Along the right side of a shuttle's plastic roof, a moulding must finish and stiffen the sheet's edge, which ends at x = -469 mm in a flat strip at z = 1,697 (x left from the middle, y rearward from the front axle, z from the road); the roof runs from y = 385 to 3,372, curving down at the front on a 350 mm radius and behind y = 2,500 on 6.5 m. M6 screws with 25 mm washers pass through both at x = -455, y = 800, 1,600 and 2,400, a 12 mm high drip rail is glued to the outside at z = 1,641 from y = 700 to 2,500, and the rear pillar's panel, with its face at x = -498 and its top at z = 1,624 between y = 2,690 and 2,830, must be lapped. Sun, frost and snow act on it, and 100 are needed per year.

Between screws 800 mm apart, a flat plastic edge would sag under snow. I turn it down into a flank about 66 mm deep, which acts as a beam and gives the drip rail its seat.

The part is 3 mm ABS, vacuum-formed, routed and painted, since bare ABS turns brittle in the sun. It bonds onto the roof's flat strip from x = -436 outward, rounds the corner on 30 mm and leans out by 6°. Pulled from the tool at 45°, neither the top nor the flank is undercut.

The flank deepens to about z = 1,570 at the rear pillar, so it covers the pillar panel's top by some 50 mm and sheds water outside it. At the front it follows the roof's curve down.

Three 14 mm holes leave 4 mm round each M6 screw. The moulding can then grow and shrink together with the roof, while the 25 mm washers still cover the holes.

The model, in build123d:

```python
"""Right roof edge, in the frame of its tool. The origin lies at x = -470, y = 1900, z = 1650 of the car;
x runs forward, y inward and up at 45 degrees, and z outward and up at 45 degrees, along the pull."""

from functools import cache
from math import ceil, cos, radians, sin, sqrt, tan
from build123d import *

X, Y, Z = Vector(1, 0, 0), Vector(0, 1, 0), Vector(0, 0, 1)
SIDES = (1, -1)  # left, right
WHEELBASE = 2950
TYRE_R = 251
CHAIN_T = 3
AXLE_Z = TYRE_R + CHAIN_T
WALL = 3
BOND = 0.2  # under the windscreen the bond is a bead of polyurethane
LAYER = WALL + BOND
FLANK_X = 600
PROW_R, CREASE, FACET = 1500, 9.5, 8
FRONT_ROWS = (
    (150, -577, (562, -470, 105), (FLANK_X, -250, 200), (FLANK_X, 700, 20)),
    (556, -590, (566, -478, 105), (FLANK_X, -250, 200), (FLANK_X, 700, 20)),
    (580, -584, (556, -470, 105), (594, -245, 200), (594, 700, 20)),
    (665, -582, (548, -466, 105), (592, -215, 200), (592, 700, 20)),
    (705, -556, (516, -434, 105), (588, -170, 120), (588, 700, 20)),
    (785, -548, (498, -416, 100), (568, -100, 120), (568, 700, 20)),
    (960, -405, (481, -340, 44), (487, -16, 230), (487, 700, 20)))
REAR_ROWS = (
    (150, 3390, (FLANK_X, 3362, 45), (FLANK_X, 2200, 20)),
    (560, 3405, (FLANK_X, 3375, 60), (FLANK_X, 2200, 20)),
    (780, 3402, (594, 3372, 80), (594, 2200, 20)),
    (970, 3392, (580, 3362, 100), (580, 2200, 20)),
    (1570, 3355, (498, 3330, 60), (498, 2200, 20)),
    (1700, 3350, (498, 3325, 60), (498, 2200, 20)))
FLARE_X, FLARE_W, FRONT_ARCH_R, REAR_ARCH_R = 614, 26, 322, 310
FENDER_LINE = ((322, None, 547, 0), (528, None, 540, 35), (528, None, 320, 40), (468, None, 256, 0), (None, -300, 250, 0), (None, 300, 262, 0), (None, 505, 262, 8), (None, 488, 345, 0), (None, 185, 800, 30), (None, -105, 800, 30), (None, -255, 620, 20), (370, None, 620, 0))
WING_LINE = ((238, None, 703, 3), (300, None, 612, 30), (350, None, 586, 20), (425, None, 586, 20), (455, None, 600, 20), (None, -244, 600, 25), (None, -93, 778, 35), (None, 168, 778, 55), (None, 464, 330, 5), (None, 524, 335, 10), (None, 262, 850, 80), (None, 185, 894, 40), (None, -100, 874, 0), (471, None, 863, 0), (474, None, 814, 0), (None, -232, 822, 10), (None, -333, 703, 10))
COWL_LINE = ((0, None, 756, 3000), (396, None, 767, 40), (470, None, 814, 0), (467, None, 863, 0), (0, None, 860, 3000))
NOSE_LINE = ((378, None, 548, 5), (378, None, 640, 5), (300, None, 703, 5))
LENS_LINE = ((255, None, 692, 5), (None, -322, 692, 8), (None, -212, 832, 8), (465, None, 832, 20), (390, None, 780, 20), (192, None, 770, 5))
REAR_FENDER_LINE = ((None, 2340, 262, 8), (None, 2700, 262, 0), (None, 3200, 240, 0), (440, None, 260, 8), (440, None, 770, 8), (None, 3300, 770, 0), (None, 2790, 695, 120), (None, 2520, 450, 200), (None, 2340, 375, 8))
QUARTER_LINE = ((None, 2336, 350, 8), (None, 2534, 428, 200), (None, 2800, 672, 120), (None, 3300, 750, 0), (430, None, 750, 8), (430, None, 957, 8), (None, 3200, 957, 160), (None, 2960, 1250, 600), (None, 2830, 1560, 0), (None, 2830, 1624, 5), (None, 2690, 1624, 5), (None, 2690, 1130, 900), (None, 2600, 860, 600), (None, 2565, 595, 60), (None, 2410, 545, 80), (None, 2330, 405, 30))
TAIL_LINE = ((465, None, 774, 0), (465, None, 957, 0))
REAR_BUMPER_LINE = ((475, None, 262, 0), (475, None, 800, 0))
FENDER_PULL, LENS_PULL, QUARTER_PULL = -25, -50, 25  # degrees from x, about z
SLOT = ((-168, 585, 8), (168, 585, 8), (124, 652, 16), (-124, 652, 16))
CHIN, CHIN_X, CHIN_DEPTH, CHIN_FLANKS = ((530, -557), (590, -563)), 160, 2.5, (6, 13)  # the sunk field under the slot: (z, y of the apex) of two plans
PAD_Y, PAD_BACK_Y, PAD_R, PAD_RECESS = -603, -463, 14, 1.5
FRONT_PLATE = Vector(0, PAD_Y + PAD_RECESS, 372)
REAR_PLATE = Vector(0, 3405, 423)
RAKE = 43
SCREEN = Plane((0, -445, 862), X, (0, -sin(radians(RAKE)), cos(radians(RAKE))))
CROWN_R, CROWN_X, CANOPY_X, CANOPY_R, CANOPY_DRAFT, CANOPY_DEPTH = 6000, 430, 498, 30, 6, 190
LAND = CROWN_R - sqrt(CROWN_R**2 - CROWN_X**2)  # the flat beside the crown lies this far under its top
ROOF_Z, BROW_R, FALL_Y, FALL_R, ROOF_END_Y = 1716, 350, 2500, 6500, 3372
SCREEN_L = (ROOF_Z - BROW_R * (1 - cos(radians(RAKE))) - SCREEN.origin.Z) / sin(radians(RAKE))
OPENING = ((-392, 178, 30), (392, 178, 30), (406, 1045, 30), (-406, 1045, 30))
STUD_X = 455
ROOF_STUDS = (800, 1600, 2400)
ROOF_HOLE = 14
ROOF_EDGE_LINE = ((436, 386, 1615, 0), (436, 490, 1680, 200), (436, 620, 1700, 500), (436, 2600, 1699, 3000), (436, 3000, 1681, 3000), (436, ROOF_END_Y, 1640, 8), (502, ROOF_END_Y, 1590, 25), (508, 2850, 1585, 100), (511, 2690, 1570, 20), (504, 2560, 1622, 200), (503, 1400, 1634, 3000), (503, 700, 1630, 500), (503, 425, 1580, 0))


def blends(corners):
    """Start, middle and end of the arc that rounds each corner (u, v, radius) of a closed outline."""
    points, arcs = [Vector(c[0], c[1]) for c in corners], []
    for k, p in enumerate(points):
        a, b = (points[k - 1] - p).normalized(), (points[(k + 1) % len(points)] - p).normalized()
        r, half = (*corners[k], 0)[2], radians(a.get_angle(b)) / 2
        arcs.append((p + a * (r / tan(half)), p + (a + b).normalized() * (r / sin(half) - r), p + b * (r / tan(half))) if r else (p, p, p))
    return arcs


def ring(arcs):
    edges = []
    for (a, m, b), following in zip(arcs, arcs[1:] + arcs[:1]):
        if (a - b).length > 1e-6:
            edges.append(Edge.make_three_point_arc(a, m, b))
        if (b - following[0]).length > 1e-6:
            edges.append(Edge.make_line(b, following[0]))
    return Wire(edges)


def outline(corners):
    """A sketch on XY through corners (u, v) or (u, v, radius)."""
    corners = list(corners)
    clockwise = sum(a[0] * b[1] - a[1] * b[0] for a, b in zip(corners, corners[1:] + corners[:1])) < 0
    return Face(ring(blends(corners[::-1] if clockwise else corners)))


def oblong(u0, u1, v0, v1, r=0):
    return [(u0, v0, r), (u1, v0, r), (u1, v1, r), (u0, v1, r)]


def both_halves(half):
    return [*half, *((-c[0], *c[1:]) for c in reversed(half) if c[0])]


def facing(point, way, across=None):
    """A place at point with its z along way."""
    way = Vector(way).normalized()
    across = Vector(across) if across is not None else Y if abs(way.X) > 0.8 else X
    return Plane(Vector(point), across - way * across.dot(way), way).location


def spot(place, x=0, y=0, z=0):
    return (place * Pos(x, y, z)).position


def rod(a, b, d):
    a, b = Vector(a), Vector(b)
    return Solid.make_cylinder(d / 2, (b - a).length, Plane(facing(a, b - a)))


def bore(place, d, reach=8):
    """A hole through a thin wall at place."""
    return rod(spot(place, z=-reach), spot(place, z=reach), d)


def turned(profile):
    """A piece revolved about z from corners (radius, z)."""
    with BuildPart() as piece:
        revolve(Plane.XZ * outline(profile), Axis.Z)
    return piece.part


def hull(rows, depth):
    """A loft through plan outlines, with a softened crease at each."""
    levels = [[[p + Z * z for p in arc] for arc in blends(both_halves([(0, apex, PROW_R), *corners]))] for z, apex, *corners in rows]
    for k in range(len(rows) - 2, 0, -1):
        below, here, above = (level[1][1] for level in levels[k - 1:k + 2])
        facets = ceil((here - below).get_angle(above - here) / FACET)
        if facets > 1:
            levels[k:k + 1] = [[[p + (a - p) * (CREASE * (1 - n / facets) ** 2 / (p.Z - a.Z)) + (b - p) * (CREASE * (n / facets) ** 2 / (b.Z - p.Z)) for a, p, b in zip(*arcs)]
                                for arcs in zip(*levels[k - 1:k + 2])] for n in range(facets + 1)]
    hand, wires = 1 if rows[0][1] < 0 else -1, []
    for k, level in enumerate(levels):
        arcs = []
        for i, arc in enumerate(level):
            tangents = (arc[0] - level[i - 1][2], arc[2] - arc[0], level[(i + 1) % len(level)][0] - arc[2])
            moved = []
            for j, (p, way) in enumerate(zip(arc, tangents)):
                below = way.cross(p - levels[k - 1][i][j]).normalized() * hand if k else -Z
                above = way.cross(levels[k + 1][i][j] - p).normalized() * hand if k + 1 < len(levels) else Z
                moved.append(p - (below + above) * (depth / (1 + below.dot(above))))
            arcs.append(moved)
        wires.append(ring(arcs))
    return Solid(Shell([Face(face.outer_wire()) if face.is_planar else face for face in Solid.make_loft(wires, ruled=True).faces()]))


@cache
def front_body(depth):
    return hull(FRONT_ROWS, depth)


@cache
def rear_body(depth):
    return hull(REAR_ROWS, depth)


def flared(skin, y, arch_r, toe, height, depth):
    """The skin with the raised band round a left wheel arch."""
    slope = radians(27)
    top_r = arch_r + FLARE_W - depth * tan(slope / 2)
    with BuildPart() as body:
        add(skin)
        with Locations(Pos(FLARE_X, y, AXLE_Z) * Rot(0, 0, -toe) * facing(X * -depth, X, -Z)):
            add(turned([(0, 0), (top_r, 0, 28 - depth), (top_r + height / tan(slope), -height), (0, -height)]))
    return body.part


@cache
def fender_body(depth):
    return flared(front_body(depth), 6, FRONT_ARCH_R, 3, 44, depth)


@cache
def rear_fender_body(depth):
    return flared(rear_body(depth), WHEELBASE, REAR_ARCH_R, 0, 20, depth)


def boss(place, w, h, r, height, flank, depth):
    """A pad with gentle flanks, its top w by h at place."""
    slope = radians(flank)
    with BuildPart() as pad:
        for drop in (0, height):
            grow = drop / tan(slope) - depth * tan(slope / 2)
            with BuildSketch(Plane(place).offset(-depth - drop)):
                RectangleRounded(w + 2 * grow, h + 2 * grow, r + grow)
        loft(ruled=True)
    return pad.part


@cache
def nose_body(depth):
    back, forward = (CHIN_X * tan(radians(angle)) for angle in CHIN_FLANKS)
    with BuildPart() as field:
        for z, apex in CHIN:
            with BuildSketch(Plane.XY.offset(z)):
                add(Pos(0, apex + depth) * outline(both_halves([(0, 0, PROW_R), (CHIN_X, back), (2 * CHIN_X, back - forward)])))
        loft(ruled=True)
        add(front_body(depth + CHIN_DEPTH), mode=Mode.SUBTRACT)
    return front_body(depth) - field.part


@cache
def rear_bumper_body(depth):
    return rear_body(depth).fuse(boss(facing(REAR_PLATE, Y), 350, 180, 20, 42, 9, depth - 2 * LAYER))


@cache
def pad_body(depth):
    """The bumper pad: a faceted core, rounded all over, with a sunk field for the number plate."""
    face = PAD_Y + PAD_R
    with BuildPart() as pad:
        extrude(Plane.XZ.offset(400) * outline(both_halves([(378, 264), (492, 328), (492, 560)])), amount=200, taper=4)
        extrude(outline(both_halves([(300, face), (520, -512), (520, -400)])), amount=600, mode=Mode.INTERSECT)
        extrude(Plane.YZ * outline([(face - 10, 200), (face - 10, 474), (-400, 532), (-400, 200)]), amount=600, both=True, mode=Mode.INTERSECT)
        offset(amount=PAD_R - depth, kind=Kind.ARC)
        add(boss(facing(FRONT_PLATE, Y), 560, 168, 8, 12, 9, -depth), mode=Mode.SUBTRACT)
    return pad.part


def canopy_section(depth):
    lean = tan(radians(CANOPY_DRAFT))
    land, edge = -LAND - depth, CANOPY_X + depth * lean - depth / cos(radians(CANOPY_DRAFT))
    crown_x = sqrt((CROWN_R - depth) ** 2 - (CROWN_R + land) ** 2)
    with BuildSketch() as section:
        add(outline(both_halves([(edge + (CANOPY_DEPTH + land) * lean, -CANOPY_DEPTH), (edge, land, CANOPY_R - depth)])))
        with BuildLine():
            ThreePointArc((crown_x, land), (0, -depth), (-crown_x, land))
            Line((-crown_x, land), (crown_x, land))
        make_face()
    return section.face()


def across_screen(v):
    """The plane of the canopy's section, v up the windscreen."""
    return Plane(SCREEN.origin + SCREEN.y_dir * v, X, -SCREEN.y_dir)


@cache
def screen_body(depth):
    return Solid.extrude(across_screen(-60) * canopy_section(depth), SCREEN.y_dir * (SCREEN_L + 120))


@cache
def roof_body(depth):
    section, brow = canopy_section(depth), SCREEN.from_local_coords((0, SCREEN_L, -BROW_R))
    with BuildPart() as roof:
        extrude(across_screen(SCREEN_L) * section, amount=150, dir=-SCREEN.y_dir)
        revolve(across_screen(SCREEN_L) * section, Axis(brow, -X), RAKE)
        extrude(Plane((0, brow.Y, ROOF_Z), X, -Y) * section, amount=FALL_Y - brow.Y, dir=Y)
        revolve(Plane((0, FALL_Y, ROOF_Z), X, -Y) * section, Axis((0, FALL_Y, ROOF_Z - FALL_R), -X), 9)
    return roof.part


def on_skin(skin, x, y, z):
    """The place on the skin's left half at two given coordinates, with z pointing out."""
    middle = skin.bounding_box(optimal=False).center().Y
    way = X if x is None else Y if middle > WHEELBASE / 2 else -Y
    point, normal = max(skin.find_intersection_points(Axis((x or 0, middle if y is None else y, z), way)), key=lambda hit: hit[0].dot(way))
    return facing(point, normal if normal.dot(way) > 0 else -normal)


def pulled(angle, origin):
    """The frame of a panel that leaves its tool level, at that angle from x."""
    way = Vector(cos(radians(angle)), sin(radians(angle)), 0)
    return Plane(origin, Z.cross(way), way)


FENDER, LENS, NOSE = (pulled(angle, (x, -400, 600)) for angle, x in ((FENDER_PULL, 500), (LENS_PULL, 500), (-90, 0)))
QUARTER, TAIL = pulled(QUARTER_PULL, (500, WHEELBASE, 600)), pulled(90, (0, 3300, 600))
PAD = pulled(-90, (0, PAD_BACK_Y, 400))
ROOF = Plane((0, 1900, 1600), Y, Z)
ROOF_EDGE = Plane((470, 1900, 1650), Y, X + Z)


def trim(frame, line, skin=None):
    """A trim line as it is seen along the frame's pull."""
    points = [frame.to_local_coords(on_skin(skin, *c[:3]).position if None in c else Vector(c[:3])) for c in line]
    return outline((p.X, p.Y, c[3]) for p, c in zip(points, line))


def arch(frame, y, r):
    centre = frame.to_local_coords(Vector(FLARE_X, y, AXLE_Z))
    return Pos(centre.X, centre.Y) * Face(Wire(Edge.make_ellipse(r, r * frame.z_dir.X, Plane((0, 0, 0), -Y, Z))))


PANELS = {
    "fender": (FENDER, fender_body, LAYER, lambda: trim(FENDER, FENDER_LINE, front_body(LAYER)) - arch(FENDER, 0, FRONT_ARCH_R)),
    "wing": (FENDER, front_body, 0, lambda: trim(FENDER, WING_LINE, front_body(0))),
    "cowl": (NOSE, front_body, 0, lambda: trim(NOSE, both_halves(COWL_LINE), front_body(0))),
    "nose": (NOSE, nose_body, 2 * LAYER, lambda: trim(NOSE, both_halves(NOSE_LINE), front_body(0)) - trim(NOSE, [(x, 0, z, r) for x, z, r in SLOT])),
    "lens": (LENS, front_body, LAYER, lambda: trim(LENS, LENS_LINE, front_body(LAYER))),
    "rear fender": (QUARTER, rear_fender_body, LAYER, lambda: trim(QUARTER, REAR_FENDER_LINE, rear_body(LAYER)) - arch(QUARTER, WHEELBASE, REAR_ARCH_R)),
    "quarter": (QUARTER, rear_body, 0, lambda: trim(QUARTER, QUARTER_LINE, rear_body(0))),
    "tail": (TAIL, rear_body, LAYER, lambda: trim(TAIL, both_halves(TAIL_LINE), rear_body(0))),
    "rear bumper": (TAIL, rear_bumper_body, 2 * LAYER, lambda: trim(TAIL, both_halves(REAR_BUMPER_LINE), rear_body(0))),
    "pad": (PAD, pad_body, 0, lambda: outline(oblong(-600, 600, -200, 200))),
    "screen": (SCREEN, screen_body, 0, lambda: outline(both_halves([(0, 2, 3000), (425, 48, 100), (520, 82), (520, SCREEN_L)])) - outline(OPENING)),
    "roof": (ROOF, roof_body, LAYER, lambda: trim(ROOF, both_halves([(469, 385, 0, 0), (469, ROOF_END_Y, 0, 0)]))),
    "roof edge": (ROOF_EDGE, roof_body, 0, lambda: trim(ROOF_EDGE, ROOF_EDGE_LINE)),
}


def panel(name, holes=(), reach=400):
    """A formed panel in its own frame, pulled along z; it reaches no further than that behind the frame."""
    frame, body, depth, trimmed = PANELS[name]
    local = frame.location.inverse()
    with BuildPart() as piece:
        extrude(Pos(0, 0, -reach) * trimmed(), amount=reach + 400, dir=Z)
        add(local * body(depth), mode=Mode.INTERSECT)
        add(local * body(depth + WALL), mode=Mode.SUBTRACT)
        for place, d in holes:
            add(bore(local * place, d), mode=Mode.SUBTRACT)
    return piece.part


ROOF_SCREWS = [Pos(s * STUD_X, y, ROOF_Z - LAND) for s in SIDES for y in ROOF_STUDS]


@cache
def make_left_roof_edge():
    return panel("roof edge", [(at, ROOF_HOLE) for at in ROOF_SCREWS[:len(ROOF_STUDS)]], reach=60)


part = make_left_roof_edge()

with BuildPart() as piece:
    add(part.mirror(Plane.YZ))

result = piece.part
```
